The guard posts of a syringe machine are stacked from round lengths of 35 mm diameter, each but the lowest with a 19.96 mm journal, 29.7 mm long, and an M12 stud that screws into the length below; at most joints the journal carries two clamped rings, together 30 mm high. At one joint of the middle front post there are no rings, and this part fills their place so that the post keeps its height and stiffness. Tightening the stud to 40 N m presses on it with about 17 kN, the edges of two glazed doors pass 24 mm from the post's axis, the surface is wiped daily, and six are needed a year.

The part has to pass the clamp load from one post length to the next, so it is a plain thick sleeve, turned from stainless steel 303 bar and drilled through.

Its height of 30 mm equals the two missing rings and is 0.3 mm more than the journal. The stud therefore clamps the sleeve and does not bottom on the journal. The bore of 20.2 mm slips over the journal with 0.24 mm of play; the post is located by its thread and faces, so a reamed fit would be wasted.

An outside diameter of 35 mm continues the post without a ledge for dirt and stays 6.5 mm clear of the doors. Both outer edges have a 0.5 mm chamfer, which leaves 587 mm² of end face. At 17 kN that is 29 MPa.

The model, in build123d:

```python
"""Post spacer."""

from build123d import *

POST_D = 35
JOURNAL = 20
RING_H = 15


def turned(outside, inside=None):
    """A body of revolution about z from (diameter, z) points; a third number is the radius of an arc to that point."""
    inside = inside or [(0, outside[0][1]), (0, outside[-1][1])]
    points = [(d / 2, z, *rest) for d, z, *rest in outside + inside[::-1] + outside[:1]]
    with BuildSketch(Plane.XZ) as section:
        with BuildLine():
            for a, b in zip(points, points[1:]):
                RadiusArc(a[:2], b[:2], -b[2]) if len(b) == 3 else Line(a[:2], b[:2])
        make_face()
    revolve(section.sketch, Axis.Z)


POST_SPACER = [(POST_D - 1, 0), (POST_D, 0.5), (POST_D, 2 * RING_H - 0.5), (POST_D - 1, 2 * RING_H)]
POST_SPACER_BORE = [(JOURNAL + 0.2, 0), (JOURNAL + 0.2, 2 * RING_H)]

with BuildPart() as part:
    turned(POST_SPACER, POST_SPACER_BORE)

result = part.part
```
